Two of these tie the side cheeks of a bench robot's base together and carry two table modules. We need 600 a year.

Datum: the middle of the member's length, on the line of its end screws.
- The cheeks' inner faces are 692 mm apart. Two M6 screws enter each end by 15 mm, 20 mm before and behind the datum line.
- The modules' flat undersides lie 15 mm above that line. Their centres are 162 mm left and right of the middle. Each is held by four M5 screws from above, at ±46 mm along the member and ±20 mm across it, 8 mm deep.
- An M4 earth screw goes in from above, 280 mm right of the middle and 20 mm behind the line.
- Each module presses down with up to 220 N.
- Cables run 34 mm below the modules' undersides. Fore and aft there is 120 mm.

Screws enter from the ends and from above on the same two lines, so there must be metal along both. A 6063 profile of 30 by 100 mm, laid flat, has a solid web 10 mm thick on each line and 2 mm walls elsewhere. A 5 mm port runs through each web and is the core hole for the M6 threads, so the ends are only sawn and tapped. The M5 holes go 22 mm down into the webs.

Each load acts 184 mm from an end: 220 N × 184 mm = 40 N m. Over a section modulus of 7,600 mm³ that is about 5 MPa, and the middle sinks by less than 0.3 mm even if the ends are taken as free to tilt. Stiffness is therefore ample at a height of 30 mm, which stays clear of the cables. The piece stays bare, so the earth screw finds metal.

The part in CadQuery (millimetres):

```python
"""Cross member. The origin is the middle of its length, midway between the end screws; +X is up, +Y to the rear, +Z to the left."""

import cadquery as cq

SIDES = (-1, 1)
HALF_W, CHEEK_T = 356, 10
FRAME_EARTH_X = 280
PROFILE, PROFILE_WALL, PROFILE_WEB, PORT_Y, PORT_D = (30, 100), 2, 10, 20, 5
MODULE_X = 162
BED_SCREW_X = 46


def rounded_bar(width, height, length):
    return cq.Workplane("XY").box(width, height, length).edges("|Z").fillet(2)


def frame_profile(half):
    """The member's profile: three ducts, and two webs with a screw port each."""
    inner, web = PROFILE[0] - 2 * PROFILE_WALL, PORT_Y + PROFILE_WEB / 2
    end = PROFILE[1] / 2 - PROFILE_WALL
    profile = rounded_bar(*PROFILE, 2 * half)
    profile = profile.cut(rounded_bar(inner, 2 * PORT_Y - PROFILE_WEB, 2 * half))
    for s in SIDES:
        duct = rounded_bar(inner, end - web, 2 * half)
        profile = profile.cut(duct.translate((0, s * (web + end) / 2, 0)))
    ports = (
        cq.Workplane("XY", origin=(0, 0, -half))
        .pushPoints([(0, t * PORT_Y) for t in SIDES])
        .circle(PORT_D / 2)
        .extrude(2 * half)
    )
    return profile.cut(ports)


def make_cross_member():
    half = HALF_W - CHEEK_T
    member = frame_profile(half)
    for s in SIDES:
        end_holes = (
            cq.Workplane("XY", origin=(0, 0, s * half))
            .pushPoints([(0, t * PORT_Y) for t in SIDES])
            .circle(6 / 2)
            .extrude(-s * 20)
        )
        member = member.cut(end_holes)

    top = cq.Workplane("ZY", origin=(PROFILE[0] / 2, 0, 0))  # local x is +Z, drilling down
    bed_holes = (
        top.pushPoints([(s * MODULE_X + u * BED_SCREW_X, t * PORT_Y) for s in SIDES for t in SIDES for u in SIDES])
        .circle(5 / 2)
        .extrude(22)
    )
    member = member.cut(bed_holes)
    earth_hole = (
        cq.Workplane("ZY", origin=(PROFILE[0] / 2, PORT_Y, -FRAME_EARTH_X))
        .circle(4 / 2)
        .extrude(10)
    )
    return member.cut(earth_hole)  # for the frame's earth


result = make_cross_member()
```
